The wagging tail of a toy dinosaur is a chain of hollow segments, each in an upper and a lower half; this is the upper half of the last one before the end cone. Its front pivot is the datum. There the segment ahead, 25 mm wide inside, reaches 6 mm past the pivot. It has a 3.5 mm peg pointing in on the pivot and a 3.6 mm peg 7.3 mm ahead of it, ending about 8.5 mm from the seam. The cone pivots 34 mm behind, on a neck 17.2 mm across with a 1.8 mm wall, a 3.8 mm hole and a slot for a stop peg 7.3 mm ahead of that hole. Its flange starts 8.5 mm behind its pivot. Our lower half brings a 2.2 mm screw up from below, 16 mm behind the front pivot, through a boss with a recess 4.55 mm wide and 1 mm deep for ours; at 7 mm it has a 2.65 mm hole for a dowel. Each joint swings 8° both ways. A child may lift the 1.2 kg toy by its tail. We need 100,000 a year.

Each joint has to turn, stop at 8° and go together without loose pins. So the front is a knuckle about 22 mm across, with room to swing inside the segment ahead. It has a 3.8 mm hole for the pivot peg and a curved slot whose ends stop the second peg.

The rear repeats the neighbour's pegs for the cone, moulded on: 3.5 mm on the pivot and 3.6 mm for the stop. They reach through the cone's wall. Lifted by the tail, each half's peg carries 6 N, under 1 MPa in shear, so ABS is ample.

The rear rim is 24 mm across and ends 6 mm past the cone's pivot, 2.5 mm short of its flange.

One screw boss, 16 mm behind the front pivot, and a 2.4 mm dowel at 7 mm line the halves up and close them round both joints. The wall is 2 mm, with scales in a sunk panel on top.

The model, in build123d:

```python
"""Upper tail 5."""

import functools
from math import cos, degrees, hypot, pi, radians, sin, sqrt, tan
from build123d import *

WALL = 2.0
RIB = 1.2
DRAFT = 0.6  # degrees, on ribs, bosses and bores
PLAY = 0.3  # on the diameter of moulded pivots
RELIEF = 0.6  # depth of panels and grooves
SCALE = 5.4  # pitch of the moulded scales
MID = 1.4  # ribs and bosses are sunk this far under a shell's surface
FAR = 60
BIG, SMALL = 2.6, 2.2
SCREW = {BIG: (2.05, 2.8, 5.2, 5.4), SMALL: (1.75, 2.4, 4.4, 4.7)}
SPIGOT = 1
TAIL_FLEX = 8


def row(a, b, high, full=0.6, crown=0.5, base=0):
    """full: 0.55 is an ellipse, 1 nearly square; crown: where the top lies from a to b; base: the rim's height."""
    return (*a, *b, high, full, crown, base)


def station(x, half, high, full=0.6, y=0, base=0):
    return row((x, y - half), (x, y + half), high, full, base=base)


TAIL_LINKS = ((62, 24.5), (40, 21), (38, 17.5), (36, 14.5), (34, 12))
TAIL_BALL, TAIL_LAP = 26.5, 6
CONE = ((-11.3, 1), (-11, 6.9), (-2, 8.6), (8.5, 8.6), (10, 14), (14, 17.5), (22, 19.5), (26, 19.5), (28, 17.8), (91, 3.1))


def spaced(rows, count, ease=0.0):
    """Rows at even steps, or eased to closer ones at the ends, on curves through the given ones that never overshoot."""
    steps = [hypot(max(hypot(b[0] - a[0], b[1] - a[1]), hypot(b[2] - a[2], b[3] - a[3])), b[4] - a[4]) for a, b in zip(rows, rows[1:])]
    rates = [[(v - u) / h for u, v in zip(a, b)] for a, b, h in zip(rows, rows[1:], steps)]
    slopes = [rates[0], *([2 * p * q / (p + q) if p * q > 0 else 0 for p, q in zip(a, b)] for a, b in zip(rates, rates[1:])), rates[-1]]
    result = []
    for i in range(count):
        s, k = sum(steps) * (i / (count - 1) - ease * sin(2 * pi * i / (count - 1)) / (2 * pi)), 0
        while k < len(steps) - 1 and s > steps[k]:
            s, k = s - steps[k], k + 1
        t, h = s / steps[k], steps[k]
        result.append([(1 + 2 * t) * (1 - t) ** 2 * a + t * (1 - t) ** 2 * h * p + t * t * (3 - 2 * t) * b + t * t * (t - 1) * h * q for a, b, p, q in zip(rows[k], rows[k + 1], slopes[k], slopes[k + 1])])
    return result


def rims(r):
    return Vector(r[0], r[1]), Vector(r[2], r[3])


def middle(r):
    return Vector(r[0] + r[2], r[1] + r[3]) / 2


def inset(rows, wall):
    """The rows of a surface that lies one wall further in."""
    result = []
    for k, r in enumerate(rows):
        before, after = rows[max(k - 1, 0)], rows[min(k + 1, len(rows) - 1)]
        way = (rims(r)[1] - rims(r)[0]).normalized()
        runs = [q - p for p, q in zip(rims(before), rims(after))]
        a, b = (p + way * (sign * wall / max(abs(run.normalized().cross(way).Z), 0.4)) for p, run, sign in zip(rims(r), runs, (1, -1)))
        climb = (after[4] + after[7] - before[4] - before[7]) / abs((middle(after) - middle(before)).cross(way).Z)
        result.append((a.X, a.Y, b.X, b.Y, r[4] - wall * min(hypot(1, climb), 2.5), *r[5:]))
    return result


def closed(rows, depth, wall):
    """Closes the first end with a dome; without a depth it stays open, and an inner surface runs past it."""
    first = rows[0]
    across = (rims(first)[1] - rims(first)[0]).normalized()
    way = Vector(-across.Y, across.X)
    way *= 1 if way.dot(middle(rows[1]) - middle(first)) > 0 else -1

    def moved(by, size=1.0):
        a, b = (middle(first) + (p - middle(first)) * size + way * by for p in rims(first))
        return (a.X, a.Y, b.X, b.Y, first[4] * size, *first[5:])

    if not depth:
        return [moved(-abs(wall) / 2), *rows[1:]]
    return [*(moved(wall + (depth - wall) * (1 - sqrt(1 - f * f)), f) for f in (0.15, 0.3, 0.5, 0.7, 0.85, 0.95, 1)), *rows[1:]]


def arch(r, lean, skirt, tip):
    a, b = rims(r)
    high, full, crown, foot = r[4] + skirt, min(r[5], 1), r[6], r[7] - skirt
    tilt = min(high * tan(radians(lean)) / (b - a).length, 0.2)
    net = ((0, 0), (tilt * full, full), (tilt + (crown - tilt) * (1 - full), 1), (1 - tilt - (1 - crown - tilt) * (1 - full), 1), (1 - tilt * full, full), (1, 0))
    poles = [a + (b - a) * u + (tip + Vector(0, 0, 1)) * (high * v) + Vector(0, 0, foot) for u, v in net]
    return Wire([Edge.make_bspline(poles, [0, 0, 0, 0, 1, 1, 2, 2, 2, 2], 3), Edge.make_line(poles[-1], poles[0])])


@functools.cache
def skin(rows, wall=0.0, start=0, end=0, lean=2.0, count=14, ease=0.0):
    """A smooth solid over the parting, through the rows, or one wall inside them. It reaches a little under the parting."""
    rows = spaced(closed(closed(inset(rows, wall), start, wall)[::-1], end, wall)[::-1], count, ease)
    tips = [Vector()] * count
    for k, inner in ((0, 1), (-1, -2)):  # the end faces lean in, for draft
        tips[k] = (middle(rows[inner]) - middle(rows[k])).normalized() * tan(radians(1))
    return Solid.make_loft([arch(r, lean, 0.5 + abs(wall) / 4, tip) for r, tip in zip(rows, tips)])


def tail_skin(k, wall=0.0):
    """A tail segment: a knuckle that lies in the one before, a swell, and a taper to the rear rim."""
    length, rear = TAIL_LINKS[k]
    if k == 0:
        radii = ((-12, TAIL_BALL - 3), (-6, TAIL_BALL - 0.8), (2, TAIL_BALL), (16, TAIL_BALL - 0.5), (28, TAIL_BALL), (length + TAIL_LAP, rear))
    else:
        before = TAIL_LINKS[k - 1][1]
        radii = ((-11, before - 4.8), (-2, before - 3.4), (7, before - 3.5), (15, before - 1.4), (26, (before + rear) / 2 - 0.5), (length + TAIL_LAP, rear))
    return skin(tuple(station(x, r, r, 0.6) for x, r in radii), wall, count=12)


def rod(x, y, z0, z1, d):
    return Solid.make_cylinder(d / 2, abs(z1 - z0), Plane((x, y, min(z0, z1))))


def post(x, y, root, tip, d):
    """A boss, or the core pin of a bore: d across at its tip, wider toward its root."""
    grown = d / 2 + abs(tip - root) * tan(radians(DRAFT))
    return Solid.make_cone(grown, d / 2, abs(tip - root), Plane((x, y, root), x_dir=(0.6, 0.8, 0), z_dir=(0, 0, tip - root)))


def bore(x, y, mouth, end, d):
    """A hole that is d across at its mouth and narrows with the draft of its core pin."""
    return post(x, y, mouth + (-0.5 if end > mouth else 0.5), end, d - 2 * abs(end - mouth) * tan(radians(DRAFT)))


def cross_pin(x, z, y0, y1, d):
    """A cylinder along Y."""
    return Solid.make_cylinder(d / 2, abs(y1 - y0), Plane((x, min(y0, y1), z), x_dir=(0, 0, -1), z_dir=(0, 1, 0)))


def between(first, second):
    """The solid between two flat rings of corners."""
    sides = [(first[k - 1], first[k], second[k], second[k - 1]) for k in range(len(first))]
    return Solid(Shell([Face(Wire.make_polygon(ring)) for ring in (first, second, *sides)]))


def grown(points, by):
    """An outline with each edge moved outward."""
    corners = [Vector(*p) for p in points]
    sense = 1 if sum(a.cross(b).Z for a, b in zip(corners, corners[1:] + corners[:1])) > 0 else -1
    normals = [(b - a).normalized().cross(Vector(0, 0, sense)) for a, b in zip(corners, corners[1:] + corners[:1])]
    return [tuple(p + (m + n) * (by / (1 + m.dot(n))))[:2] for p, m, n in zip(corners, normals[-1:] + normals[:-1], normals)]


def prism(points, root, tip, draft=0.0):
    """An outline of straight edges as it is at the tip; with draft it grows toward the root."""
    return between([(x, y, root) for x, y in grown(points, abs(tip - root) * tan(radians(draft)))], [(x, y, tip) for x, y in points])


def block(x0, x1, y0, y1, root, tip, draft=DRAFT):
    return prism(((x0, y0), (x1, y0), (x1, y1), (x0, y1)), root, tip, draft)


def trim(points):
    """What the cavity takes away inside an outline."""
    return prism(points, 48, -1, DRAFT)


def both_sides(half):
    """An outline from its half at +Y."""
    return (*half, *((x, -y) for x, y in reversed(half) if y))


def half_of(half):
    """The same half, closed along the middle."""
    return ((half[0][0], 0), *half, (half[-1][0], 0))


def polar(r, angle, at=(0, 0)):
    return at[0] + r * cos(radians(angle)), at[1] + r * sin(radians(angle))


def arc_slot(at, r, start, end, width, z0, z1):
    """The room of a peg that swings about a point."""
    with BuildSketch(Plane.XY.offset(z0)) as slot:
        SlotArc(Edge.make_three_point_arc(*(polar(r, a, at) for a in (start, (start + end) / 2, end))), width)
    return Solid.extrude(slot.sketch.face(), (0, 0, z1 - z0))


def stop_slot(at, r, start, end, peg, z0, z1):
    """A slot that clears a peg at its sides and meets it at both ends of the swing."""
    short = degrees(0.17 / r)
    return arc_slot(at, r, start + short, end - short, peg + 0.4, z0, z1)


def turned(profile, axis=Axis.X):
    """A solid of revolution from (place along the axis, radius)."""
    ring = [(profile[0][0], 0), *(p for p in profile if p[1]), (profile[-1][0], 0)]
    points = [(s, 0, -r) if axis == Axis.X else (r, 0, s) for s, r in ring]
    return Solid.revolve(Face(Wire.make_polygon(points)), 360, axis)


def summit(body, x, y):
    """The point of a surface over a place, and its normal."""
    return max(body.find_intersection_points(Axis((x, y, -FAR), (0, 0, 1))), key=lambda hit: hit[0].Z, default=(Vector(x, y), Vector(1, 0)))


def height(body, x, y):
    return summit(body, x, y)[0].Z


@functools.cache
def around(body):
    """All that lies over the parting and outside a body."""
    return block(-4 * FAR, 4 * FAR, -4 * FAR, 4 * FAR, 0, 2 * FAR, 0).cut(body)


def within(body, *features):
    """Ribs and bosses, ended inside the wall."""
    return [s for feature in features for s in feature.cut(around(body)).solids()]


def sunk(layer, *outlines):
    """Panels that are sunk into a shell as far as an inner layer."""
    return Compound(outlines).cut(layer).solids()


def pilot_bosses(mid, screws, size):
    """Bosses that screws cut their thread in; a screw is (x, y, height of the boss's end)."""
    return within(mid, *(post(x, y, FAR, z, SCREW[size][2]) for x, y, z in screws))


def pilot_holes(mid, screws, size):
    pilot = SCREW[size][0]
    return [bore(x, y, z, min(min(height(mid, *polar(pilot / 2, a, (x, y))) for a in (1, 91, 181, 271)) - 0.5, z + 9 * pilot), pilot + 0.05) for x, y, z in screws]


def mates(screws):
    """The same screws as the other half sees them."""
    return [(x, y, -z) for x, y, z in screws]


def scale_at(top, normal, size, way, depth=0.4):
    """One six-sided scale on a surface. On a steep flank it is lower, and its downhill side lies along the pull."""
    run, fall = Vector(*polar(1, way)), hypot(normal.X, normal.Y) / normal.Z
    seat, uphill = Plane(top, x_dir=run - normal * run.dot(normal), z_dir=normal), (Vector(0, 0, 1) - normal * normal.Z) / max(hypot(normal.X, normal.Y), 0.01)
    high = min(0.5, 1.5 / max(fall, 1))
    lean = max(fall / 2 + 0.1, 0.3 / depth * 0.8)
    corners = [Vector(*polar(size / sqrt(3), 30 + 60 * k + 6 * sin(top.X + top.Y + 2 * k))) for k in range(6)]
    return between(*([seat.from_local_coords(p * (1 - 2 * lean * z / size)) + (normal + uphill * max(fall + 0.2 - lean, 0)) * z for p in corners] for z in (-depth, high)))


def scales(body, outline, way=90):
    """Rows of scales inside an outline; each row runs one way, down the shell's flank."""
    face, rows, found = Face(Wire.make_polygon(outline)), Rot(0, 0, way), []
    box = (rows.inverse() * face).bounding_box()
    count = int(box.size.Y / SCALE / 0.9)
    for j in range(count):
        u = box.min.X + SCALE * (0.5 + j % 2 / 2)
        while u < box.max.X:
            x, y, _ = (rows * Pos(u, box.center().Y + (j - (count - 1) / 2) * SCALE * 0.9)).position
            top, normal = summit(body, x, y)
            if normal.Z < 0.17:
                break
            one = scale_at(top, normal, SCALE - 1, way)
            low = one.vertices().sort_by(Axis.Z)[0]
            if all(face.is_inside((v.X, v.Y)) for v in one.vertices()) and 0.8 < low.Z < height(body, low.X, low.Y) - 0.05 / normal.Z:
                found.append(one)
            u += SCALE * normal.Z / hypot(normal.Z, normal.dot(Vector(*polar(1, way))))
    return found


def paired(shapes):
    """With their mirror images across the middle."""
    return [*shapes, *(s.mirror(Plane.XZ) for s in shapes)]


CAP_PAD = 23
CAP_PIN = 2.5


def cap_boss(x, out, wall=0.0):
    """The round pad of a side cap, half of it in each shell."""
    return cross_pin(x, 0, -FAR, FAR, CAP_PAD - 2 * wall).intersect(block(x - 20, x + 20, wall - out + 0.3, out - 0.3 - wall, -0.4 - wall / 2, 14, 1.2)).solids()[0]


def cap_pin_notch(x):
    return cross_pin(x, 0, -FAR, FAR, CAP_PIN + 0.05)


TAIL_PIN, TAIL_STOP, TAIL_STOP_AT = 3.5, 3.6, 7.3  # pivot peg, stop peg, and their distance
TAIL_SCREWS = [((37, 14, SPIGOT), (37, -14, SPIGOT))] + [((16, 0, SPIGOT),)] * 4
TAIL_DOWEL = 7  # a peg here lines the halves up
TAIL_CAP = 46
TAIL_CAP_OUT = 27
SOCKET = (12, 28)  # in the first segment only: the two bulkheads that hold the plug of the tail's drive
PLUG_W = 8.1
PLUG_H = 4
BLADE, BLADE_H = (2.4, 4.4), 8  # that plug's two upright blades, which carry the tail
TAIL_STUD = (23, 5, 1.2)  # a dome on each flank of the second and third segment: X, radius and height


def knuckle_top(k):
    return height(tail_skin(k) if k < len(TAIL_LINKS) else turned(CONE), 0, 0.01)


def knuckle_holes():
    return [rod(0, 0, 0, FAR, TAIL_PIN + PLAY), stop_slot((0, 0), TAIL_STOP_AT, 180 - TAIL_FLEX, 180 + TAIL_FLEX, TAIL_STOP + 0.06, 0, FAR)]


@functools.cache
def tail_half(k):
    length, mid, knuckle = TAIL_LINKS[k][0], tail_skin(k, MID), knuckle_top(k + 1)
    with BuildPart() as half:
        add([tail_skin(k), cap_boss(TAIL_CAP, TAIL_CAP_OUT)] if k == 0 else tail_skin(k))
        if k in (1, 2):
            x, r, proud = TAIL_STUD
            with Locations(*[(x, way * (height(tail_skin(k), x, 0.01) + proud - r)) for way in (1, -1)]):
                Sphere(r)
        add(tail_skin(k, WALL), mode=Mode.SUBTRACT)
        if k == 0:
            add(cap_boss(TAIL_CAP, TAIL_CAP_OUT, WALL), mode=Mode.SUBTRACT)
        split(bisect_by=Plane.XY)
        add(within(mid, post(length, 0, FAR, knuckle + 0.15, 6), post(length - TAIL_STOP_AT, 0, FAR, knuckle - 2.8, TAIL_STOP)))
        add(rod(length, 0, knuckle - 2.4, knuckle + 0.5, TAIL_PIN))
        if k == 0:
            add(within(mid, *(block(x, x + RIB, -FAR, FAR, FAR, 0) for x in (SOCKET[0], SOCKET[1] - RIB))))
            add([block(SOCKET[0] - 2, SOCKET[1] + 2, -wide - 0.1, wide + 0.1, -1, high + 0.1) for wide, high in ((PLUG_W, PLUG_H), (BLADE[1] + 0.05, BLADE_H))], mode=Mode.SUBTRACT)
            add([trim(both_sides(((-1, 0), (-11.8, 30), (-30, 30)))), cap_pin_notch(TAIL_CAP)], mode=Mode.SUBTRACT)
        else:
            add(knuckle_holes(), mode=Mode.SUBTRACT)
    return half.part


k = 4

length, rear = TAIL_LINKS[k]
mid, screws = tail_skin(k, MID), mates(TAIL_SCREWS[k])
panel = ((28 if k == 0 else 18, rear * 0.82), (length + 1, rear * 0.5))
with BuildPart() as upper:
    add(tail_half(k))
    add(sunk(tail_skin(k, RELIEF), trim(both_sides(panel))), mode=Mode.SUBTRACT)
    add(pilot_bosses(mid, screws, SMALL) + (within(mid, post(TAIL_DOWEL, 0, FAR, -3, 2.4)) if k else []))
    add(pilot_holes(mid, screws, SMALL), mode=Mode.SUBTRACT)
    add(paired(scales(tail_skin(k, RELIEF), half_of(panel))))

result = upper.part
```
